On the road, the two folded propeller blades of a drone arm must be kept from swinging, by something that a firefighter in gloves can fit and remove without tools. It holds on to the arm's 45 mm tube and surrounds both blades, which lie side by side about 87 mm from the tube's axis and together measure about 88 mm across and 11 mm deep at that place; the pair may stand up to 40 mm off centre to one side, since the rotor stops where it likes. It must not mark the blades or the tube, and the fleet takes 600 a year.

Something soft that springs over the tube needs no clip or strap. I use firm EVA foam, 55 Shore C, cut from sheet to a flat shape 20 mm thick, so one cut makes the whole piece.

The bore is 42 mm for a 45 mm tube, which gives the grip. Its open side narrows to about 31 mm, so the holder has to be pushed on and does not fall off. Four 10 mm holes break into the edge of the bore.

Above it is a closed window of 100 × 54 mm, with 33 mm of foam at its side above the tube's way in, and 12 mm at its other side and top. It is wider than the blades and set 19 mm to one side; turning the holder a few degrees on the tube takes up the rest of the offset. Because the window is closed, the blades cannot slip out sideways. The holder goes over their tips first and then snaps onto the tube.

The window's width is what keeps the blades from swinging: at 121 mm it would leave the 88 mm pair 33 mm of play. At 100 mm it leaves 12 mm, and turning the holder up to about 10 degrees either way still suits a pair that stands anywhere from the middle to 40 mm off.

The model, in CadQuery:

```python
"""Blade holder. Firm EVA foam, 55 Shore C (about 1.5 MPa). Drawn across the arm, from the tube's axis: x away from the open side, y toward the blades."""

import math
import cadquery as cq


def cos(angle):
    return math.cos(math.radians(angle))


def sin(angle):
    return math.sin(math.radians(angle))


def polar(radius, angle):
    return radius * cos(angle), radius * sin(angle)


HOLDER_T, HOLDER_BORE = 20, 42


def outline(*corners):
    """A polygon as thick as the holder; a corner's third number rounds it."""
    body = cq.Workplane("XY").polyline([c[:2] for c in corners]).close().extrude(HOLDER_T)
    for x, y, *radius in corners:
        if radius:
            corner = cq.selectors.NearestToPointSelector((x, y, HOLDER_T / 2))
            body = body.edges(corner).fillet(radius[0])
    return body


def holes(d, places):
    return cq.Workplane("XY").pushPoints(places).circle(d / 2).extrude(HOLDER_T)


holder = (
    outline((-64, 130, 10), (-64, 32, 4), (-54, 22, 3), (-14, 19), (-14, -19), (-50, -22, 3), (-52, -42, 4), (-36, -57, 4), (48, -57, 6), (81, 56, 10), (81, 130, 10))
    .cut(cq.Workplane("XY").circle(HOLDER_BORE / 2).extrude(HOLDER_T))
    .cut(holes(10, [polar(25, angle) for angle in (-75, -25, 25, 75)]))
    .cut(outline((-31, 64, 4), (69, 64, 4), (69, 118, 4), (-31, 118, 4)))
)

result = holder
```
